An arm of a service robot hangs on a steel shaft, and this part joins the two. It must come off the shaft again for service.

The shaft is 13.98 mm across and carries a 5 x 5 x 32 key whose top is 9 mm from the axis. Measured from your part's inner end, the shaft reaches 47 mm in and the key is centred at 29 mm. A felt dust ring, 29 mm across, presses on that inner end.

The arm's plate is 3 mm thick and its near face is 55 mm from the inner end. It has a 24.3 mm centre hole and four 5.5 mm holes on a 56 mm circle, one of them in line with the key. A cable grommet, 14.6 mm across, sits in the plate 42 mm from the axis.

Loads are 10 N m of torque, and 36 N m of bending when somebody pulls the arm aside. The part is visible. Twenty a year.

The torque has to go through the key, and the bending through a wide face on the arm's plate. That gives a barrel with a flange, turned from 6061-T6 and anodised black.

The flange is 68 mm across and 8 mm thick. Its 34 mm radius just clears the grommet, whose rim starts at 34.7 mm. Four M5 threads on the 56 mm circle, one in line with the keyway, hold the plate; 36 N m puts at most 36 / 0.056 = 640 N on a screw. A 24 mm nose, 3 mm long, centres the plate.

The barrel is 30 mm across, so its end covers the felt ring. The 14 mm bore has a keyway broached right through, 5 mm wide and up to 9.3 mm from the axis, just above the key.

Two M6 set screws, 20 and 38 mm from the inner end, press on the key and only stop the hub from sliding. Each has 5.7 mm of wall to thread into.

CAD program (CadQuery, mm):

```python
"""Shoulder hub."""

import cadquery as cq

PLATE = 3
LEAD_IN = 0.5
SEAT_D = 14
ARM_KEY_W = 5
ARM_KEYWAY_TO = 9.3
HUB_Y, HUB_D, HUB_FLANGE_D, HUB_FLANGE_T, HUB_PCD, HUB_PILOT, HUB_SCREWS = 153, 30, 68, 8, 56, 24, (20, 38)
ARM_Y = 208


def hub_keyway():
    """Broached right through; the set screws bear on the key, and only keep the hub from sliding."""
    return cq.Workplane("XY").box(ARM_KEYWAY_TO, ARM_KEY_W, 200, centered=(False, True, True))


HUB_LENGTH = ARM_Y - HUB_Y

bore, barrel, flange, pilot, c = SEAT_D / 2, HUB_D / 2, HUB_FLANGE_D / 2, HUB_PILOT / 2, LEAD_IN
back, nose = HUB_LENGTH - HUB_FLANGE_T, HUB_LENGTH + PLATE

flange_holes = (
    cq.Workplane("XY", origin=(0, 0, back))
    .polarArray(HUB_PCD / 2, 0, 360, 4)
    .circle(5 / 2)
    .extrude(HUB_FLANGE_T)
)
set_screws = (
    cq.Workplane("YZ")
    .pushPoints([(0, z) for z in HUB_SCREWS])
    .circle(6 / 2)
    .extrude(barrel + 1)
)

hub = (
    cq.Workplane("XZ")
    .polyline([(bore, 0), (barrel - c, 0), (barrel, c), (barrel, back), (flange, back), (flange, HUB_LENGTH), (pilot, HUB_LENGTH), (pilot, nose - c), (pilot - c, nose), (bore, nose)])
    .close()
    .revolve(360, (0, 0, 0), (0, 1, 0))
    .cut(flange_holes)
    .cut(set_screws)
    .cut(hub_keyway())
)

result = hub
```
